A camera housing tilts under a drone's nose between two fixed supports; this is the left one, and it holds the servo's output shaft still. From the tilt axis, x to the left, y aft, z up, in mm:
- Housing: outer face at x 11.2, wall 1.1 thick, bore 5.4.
- Servo shaft: 3 across with two flats 2.2 apart, ending at x 14, with a pilot hole for a 1.4 mm screw. Torque up to 20 mN·m.
- Bulkhead at y 11.9. From it stand a boss, 3.8 across and 5.5 long, at x 14.2, z 4.6, for a 1.7 mm screw from the front, and a peg, 2.2 across and 2.5 long, at z −1.6.
- A round cap, with a plug 6.3 across and 1.3 deep, will hide the shaft's screw.
- The body overhead leaves 13.8 above the axis.

Two things must be held: the housing, which turns, and the shaft, which must not. One trunnion does both. Outside it is a journal about 5.15 mm thick where it passes the housing's wall. Inside it is a socket with two flats for the shaft. A screw from the outer side pulls the shaft against a 1 mm web.

At the back the cheek forks over the bulkhead's boss and peg, which are 6.2 mm apart. The peg keeps the cheek's foot from swinging inward round the screw, which is the way that tightening drives it. The peg's notch is open toward the housing, so against a knock outward only the screw's grip holds the foot. The servo's 20 mN·m tips the cheek about the tilt axis instead, and is taken along the boss: between the screw's seat on the boss's end and the notches in the cheek's back wall, 4.9 mm further aft. That comes to 4.1 N, up at one and down at the other. At a friction of 0.3 the seat needs a pull of 14 N, which a 1.7 mm screw in ABS gives several times over, so a single screw is enough.

The part is moulded ABS, a rounded plate 6.1 mm deep, of 8.6 mm radius round the axis. It is hollowed from the inner side to walls of about 1.1 mm, apart from a solid bar where the fixing screw passes. That screw's recess faces forward, across the mould's opening, so a slide forms it. A recess in the outer face takes the cap.

The part in CadQuery (millimetres):

```python
"""Left cheek."""

import math
import cadquery as cq

WALL = 1.1
DRAFT, BOSS_DRAFT = 1.0, 0.7
BIG_CLEAR = 1.9
BIG_RECESS = 3.6
BIG_BOSS = 3.8
SMALL_CLEAR = 1.6
SMALL_RECESS = 3.0
BULKHEAD_Y = -45.3
TILT_Y = -57.2
CAMERA_HALF = 11.2
CHEEK_X, CHEEK_R, CHEEK_TAIL_Z, CHEEK_CHAMFER, CHEEK_RING = (11.5, 17.6), 8.6, (-4.8, 10.2), 0.5, (15.6, 0.5)
CAP_PLUG = 6.4
CAP_DEEP = 1.4
TRUNNION_D = 5.2
CHEEK_SCREW, CHEEK_PEG_Z, CHEEK_BOSS_L = (14.2, 4.6), -1.6, 5.5
SPLINE_D, SPLINE_FLATS, SPLINE_END = 3, 2.2, 14


def block(x, y, z):
    """A box between the given limits."""
    (x0, x1), (y0, y1), (z0, z1) = x, y, z
    return cq.Workplane("XY", origin=(x0, y0, z0)).box(x1 - x0, y1 - y0, z1 - z0, centered=False)


def post(start, end, d, draft=BOSS_DRAFT):
    """A round boss or core pin that narrows from start to end."""
    start = cq.Vector(*start)
    way = cq.Vector(*end) - start
    if draft:
        tip = d / 2 - way.Length * math.tan(math.radians(draft))
        solid = cq.Solid.makeCone(d / 2, tip, way.Length, start, way)
    else:
        solid = cq.Solid.makeCylinder(d / 2, way.Length, start, way)
    return cq.Workplane(obj=solid)


def drafted(outline, length, draft):
    """A solid that narrows from the outline along X."""
    tip = outline.offset2D(-abs(length) * math.tan(math.radians(draft)), "intersection")[0]
    return cq.Workplane(obj=cq.Solid.makeLoft([outline, tip.moved(cq.Location((length, 0, 0)))]))


def cheek_outline(depth=0.0):
    """Side view of a cheek, on its inner face."""
    back = BULKHEAD_Y - TILT_Y - 0.1
    r, (low, high) = CHEEK_R - depth, CHEEK_TAIL_Z
    start, middle, end = [
        (r * math.cos(math.radians(a)), r * math.sin(math.radians(a))) for a in (98, 192, 286)
    ]
    return (
        cq.Workplane("YZ", origin=(CHEEK_X[0], 0, 0))
        .moveTo(*start)
        .threePointArc(middle, end)
        .lineTo(back - depth, low + depth)
        .lineTo(back - depth, high - depth)
        .close()
        .val()
    )


def cheek_screw_hole():
    x, z = CHEEK_SCREW
    seat = BULKHEAD_Y - TILT_Y - CHEEK_BOSS_L
    return post((x, -12, z), (x, seat - 1.2, z), BIG_RECESS + 0.15).union(
        post((x, seat - 1.5, z), (x, seat + 0.1, z), BIG_CLEAR, 0)
    )


def cheek_forks():
    """The notches that take the bulkhead's boss and peg"""
    (x, z), back, notches = CHEEK_SCREW, BULKHEAD_Y - TILT_Y, []
    for high, wide, y in ((z, BIG_BOSS + 0.15, back - CHEEK_BOSS_L), (CHEEK_PEG_Z, 2.3, back - 2.8)):
        notches += [
            post((x, y, high), (x, back, high), wide, 0),
            block((CHEEK_X[0], x), (y, back), (high - wide / 2, high + wide / 2)),
        ]
    return notches


def cheek_room():
    (inner, outer), (_, z) = CHEEK_X, CHEEK_SCREW
    seat = BULKHEAD_Y - TILT_Y - CHEEK_BOSS_L
    room = drafted(cheek_outline(WALL), outer - inner - WALL - 0.4, DRAFT)
    # the bar through which the screw passes
    bar = (
        cq.Workplane("YZ", origin=(outer, 0, 0))
        .center(seat + 0.06 - 20, z - 2.9)
        .rect(20, 12, centered=False)
        .val()
    )
    return room.cut(drafted(bar, inner - outer, 0.6))


def make_cheek():
    """The left cheek holds the servo's shaft."""
    (inner, outer), back, (ring_d, ring_high) = CHEEK_X, BULKHEAD_Y - TILT_Y, CHEEK_RING
    cheek = (
        drafted(cheek_outline(), outer - inner - ring_high, DRAFT)
        .faces(">X")
        .edges()
        .filter(lambda e: e.Center().y < back - 1)
        .chamfer(CHEEK_CHAMFER)
        .union(post((outer - ring_high, 0, 0), (outer, 0, 0), ring_d, 30))
        .cut(cheek_room())
    )
    # trunnion
    cheek = (
        cheek.union(post((outer - 0.6, 0, 0), (outer - CAP_DEEP - 1, 0, 0), CAP_PLUG + 2, 0))
        .union(post((outer - 0.6, 0, 0), (CAMERA_HALF - WALL, 0, 0), TRUNNION_D + 0.1))
        .cut(post((outer, 0, 0), (outer - CAP_DEEP, 0, 0), CAP_PLUG, 0))
        .cut(cheek_screw_hole())
    )
    for notch in cheek_forks():
        cheek = cheek.cut(notch)
    socket = post((0, 0, 0), (SPLINE_END, 0, 0), SPLINE_D, 0).intersect(
        block((0, 20), (-2, 2), (-SPLINE_FLATS / 2, SPLINE_FLATS / 2))
    )
    return (
        cheek.cut(socket)
        .cut(post((0, 0, 0), (outer, 0, 0), SMALL_CLEAR, 0))
        .cut(post((outer, 0, 0), (SPLINE_END + 1, 0, 0), SMALL_RECESS, 0))
    )


result = make_cheek()
```
